The lower edge of a delivery robot's plastic nose needs a hold on the steel frame, or it will flap and catch on kerbs. Design the piece of frame that it is screwed to.

Take the front face of the bumper beam as datum. The beam is a 40 mm square tube, its underside 120 mm above the ground. A plastic block, 70 mm wide, is bonded inside the nose. Its flat foot looks down at 137 mm above the ground. Two M5 threads open in that foot, 25 mm ahead of the beam and 22 mm either side of the middle. The screws come from below with 15 mm washers. The nose's lower edge lies 53 mm ahead of the beam.

Allow for 1 mm of error each way between frame and plastic. A boot on the sill may press with 200 N. Stones and salt water hit this place. Yearly need: 40.

A flat tongue does this without a fold. I cut it from 5 mm S235 by laser, 70 mm wide like the block, and weld its straight edge to the beam's face with its top at 137 mm. That puts the weld 12 mm above the tube's lower edge, clear of the corner radius.

The boot presses on the nose's edge, ahead of the screws. Its 200 N at 53 mm makes 10.6 N m if the lug takes it all. At the root, 70 x 5 mm has a modulus of 292 mm³, so the stress is 36 MPa, far below the 235 MPa at which the steel yields, and the lug hardly moves.

Two 7 mm holes take the M5 screws and give the 1 mm of float each way. The lug reaches 39 mm out, 14 mm past the holes, so the 15 mm washers lie fully on metal even when shifted. The free corners are rounded to 8 mm because they sit low, where hands and cloths pass. It gets the frame's powder coat.

CAD program (FreeCAD, mm):

```python
"""Sill lug. Stands out from the bumper beam along y."""

import math

import FreeCAD as App
import Part
from FreeCAD import Vector

TUBE = 40
BUMPER_X = 650
STAY_T = 5
SILL_BLOCK = (70, 28)
SILL_SCREW_AT = (695, 22)


def both(half):
    return -half, half


def holes(d, points):
    return [Part.makeCylinder(d / 2, STAY_T, Vector(x, y, 0)) for x, y in points]


def tab(width, length, radius):
    """A flange's outline, with its free corners rounded."""
    w = width / 2
    k = radius * (1 - math.sqrt(0.5))
    right = Part.Arc(
        Vector(w, length - radius, 0),
        Vector(w - k, length - k, 0),
        Vector(w - radius, length, 0),
    )
    left = Part.Arc(
        Vector(-w + radius, length, 0),
        Vector(-w + k, length - k, 0),
        Vector(-w, length - radius, 0),
    )
    edges = [
        Part.LineSegment(Vector(-w, 0, 0), Vector(w, 0, 0)).toShape(),
        Part.LineSegment(Vector(w, 0, 0), Vector(w, length - radius, 0)).toShape(),
        right.toShape(),
        Part.LineSegment(Vector(w - radius, length, 0), Vector(-w + radius, length, 0)).toShape(),
        left.toShape(),
        Part.LineSegment(Vector(-w, length - radius, 0), Vector(-w, 0, 0)).toShape(),
    ]
    return Part.Face(Part.Wire(edges))


reach, half = SILL_SCREW_AT[0] - BUMPER_X - TUBE / 2, SILL_SCREW_AT[1]
lug = tab(SILL_BLOCK[0], reach + 14, 8).extrude(Vector(0, 0, STAY_T))
lug = lug.cut(holes(7, [(x, reach) for x in both(half)]))

result = lug
Part.show(result)
```
